Window for a fixed camera at 300 m, where the sea stands at 3.02 MPa.

It slides from the front into a 50 mm bore in a steel housing and lands on a shoulder with a 40 mm opening; the camera needs all of that. A threaded ring holds its front face. An O-ring of 2 mm cord sits in a groove in the bore and seals on the window's edge, a little nearer the shoulder than the front. The bore's depth will follow your thickness, up to 20 mm.

On deck, in the sun, the camera may warm from 20 to 60 °C, and the window must not jam. The picture has to be clear and free of distortion. We build 12 vehicles a year with one each.

Acrylic is clear, tough and easy to polish, and a flat disc needs no mould at 12 a year. It is turned from cast rod and then polished.

Thickness comes from bending over the 40 mm opening: 1.26 × 3.02 × (20/t)². At 14 mm that is 7.8 MPa, a modest stress for acrylic that may stay under load for hours. On the shoulder, 5.9 kN presses on about 620 mm², or 9.6 MPa.

The disc is 49.88 mm across. Acrylic grows more than steel, by about 0.11 mm over 40 K on this diameter, so the 0.12 mm of play is just enough. The O-ring bridges it.

The rear edge is tapered by 0.5 mm over 1.2 mm. It goes in first and has to open the O-ring without cutting it.

CAD program (build123d, mm):

```python
"""Nose port."""

from build123d import *

FIT = 0.06
NOSE = (66, 88, 54, 50, 14, 40)


def outline(corners):
    """A sketch through corners (u, v) or (u, v, radius)."""
    if sum(a[0] * b[1] - a[1] * b[0] for a, b in zip(corners, [*corners[1:], corners[0]])) < 0:
        corners = corners[::-1]
    with BuildSketch(mode=Mode.PRIVATE) as sketch:
        Polygon(*[c[:2] for c in corners], align=None)
        for u, v, r in (c for c in corners if len(c) > 2 and c[2]):
            fillet(sketch.vertices().sort_by_distance((u, v, 0))[0], r)
    return sketch.sketch


def turned(profile, place=Location(), mode=Mode.ADD):
    """Revolves a profile of (radius, z) about the z axis of a place."""
    revolve(place * (Plane.XZ * outline(profile)), Axis.Z.located(place), mode=mode)


def make_port(d, thick):
    r = (d - 2 * FIT) / 2
    with BuildPart() as port:
        turned([(0, 0), (r - 0.5, 0), (r, 1.2), (r, thick), (0, thick)])
    return port.part


result = make_port(*NOSE[3:5])
```
